Beneath the floor of a robot's waste compartment, a small computer needs a mount. It is a 60 g board, 85 x 56 mm, giving off 7 W. Its M2.5 holes are 58 x 49 mm apart, and their middle must lie 90 mm left of the compartment's centre.

Two frame rails run front to back, with centres 190 mm to either side. They are 20 mm wide and have a slot in the top for M4 nuts. Side walls stand 200 mm from the centre. The compartment's floor is 84 mm above the rails. The space is dry but shakes as the robot crosses thresholds. Up to 2,000 a year are made, in small lots.

With 360 mm between the rails and only 60 g to carry, stiffness is no problem. What matters is a flat sheet that holds pressed-in threads. I use 3 mm 5052 aluminium, in which standoffs can be pressed; acrylic would crack. It also spreads some of the computer's heat.

The sheet is 399 x 100 mm, so it lies across both rails with 0.5 mm left at each wall. The 100 mm depth leaves 22 mm in front of and behind the board. Four 4.5 mm holes, 380 x 60 mm apart, sit over the rail slots, and the nuts can slide to suit.

Four 4.2 mm holes take the standoffs on the board's pattern. The laser cuts everything in one pass, with no bends, which suits small lots.

The part in CadQuery (millimetres):

```python
"""Shelf."""

import cadquery as cq

RAIL = 20
BOX_W = 400
RAIL_AT = (BOX_W - RAIL) / 2
SHEET_T = 3
SHELF_L, SHELF_SCREW_Y = 100, 30
BOX_COMPUTER_X, BOX_COMPUTER_HOLES = -90, (58, 49)
CLEAR = {2.5: 2.9, 3: 3.4, 4: 4.5, 5: 5.5, 6: 6.6}
STANDOFF_HOLE = 4.2

result = (
    cq.Workplane("XY")
    .box(BOX_W - 1, SHELF_L, SHEET_T, centered=(True, True, False))
    .edges("|Z")
    .fillet(3)
    .cut(
        cq.Workplane("XY")
        .rarray(2 * RAIL_AT, 2 * SHELF_SCREW_Y, 2, 2)
        .circle(CLEAR[4] / 2)
        .extrude(SHEET_T)
    )
    .cut(
        cq.Workplane("XY", origin=(BOX_COMPUTER_X, 0, 0))
        .rarray(*BOX_COMPUTER_HOLES, 2, 2)
        .circle(STANDOFF_HOLE / 2)
        .extrude(SHEET_T)
    )
)
```
